A resin-filled plastic cable outlet on a motor's side needs a lid that spreads the force of its two M3 screws and presses the outlet down on its gasket. The lid's seat, taken as datum, is a round recess 24.2 mm in diameter and 1.2 mm deep, with the screws 8.3 mm to either side of its centre. The screw heads are 5.5 mm wide and 3 mm high, and nothing may stand more than 8 mm above the seat. The lid is exposed to knocks and oil mist indoors. One of these outlets holds the motor's 200 V cores, so the lid must be earthed, through its screws to the earthed metal housing. A motor has two, so the shop makes 3,000 a year.

A flat disc is enough, and at 3,000 a year it can be laser-cut from sheet without a tool. I take 5052 aluminium, 2 mm thick, then tumble the edges and paint it. A spot 6 mm wide round each hole is masked on the outer face, so that the screw heads sit on bare metal and earth the lid.

The diameter is 23.8 mm, which leaves 0.2 mm all round in the recess. The lid stands 0.8 mm above the rim, and with the screw heads the stack is 5 mm high, inside the 8 mm allowed.

The holes are 3.4 mm, so the screws pass freely and pull only on their threads in the housing. Outside each hole 1.9 mm of metal remains. The metal disc carries the screw force across the plastic, which would creep if the small heads sat on it directly.

The model, in CadQuery:

```python
"""Outlet lid."""

import cadquery as cq

OUTLET_SCREW_PITCH = 16.6
LID_D, LID_T = 23.8, 2
THREADS = {2.5: (0.45, 2.9, 4.5, 2), 3: (0.5, 3.4, 5.5, 2.5), 4: (0.7, 4.5, 7, 3), 5: (0.8, 5.5, 8.5, 4)}
OUTLET_HOLES = [(side * OUTLET_SCREW_PITCH / 2, 0) for side in (-1, 1)]

lid = (
    cq.Workplane("XY")
    .circle(LID_D / 2)
    .pushPoints(OUTLET_HOLES)
    .circle(THREADS[3][1] / 2)
    .extrude(LID_T)
)

result = lid
```
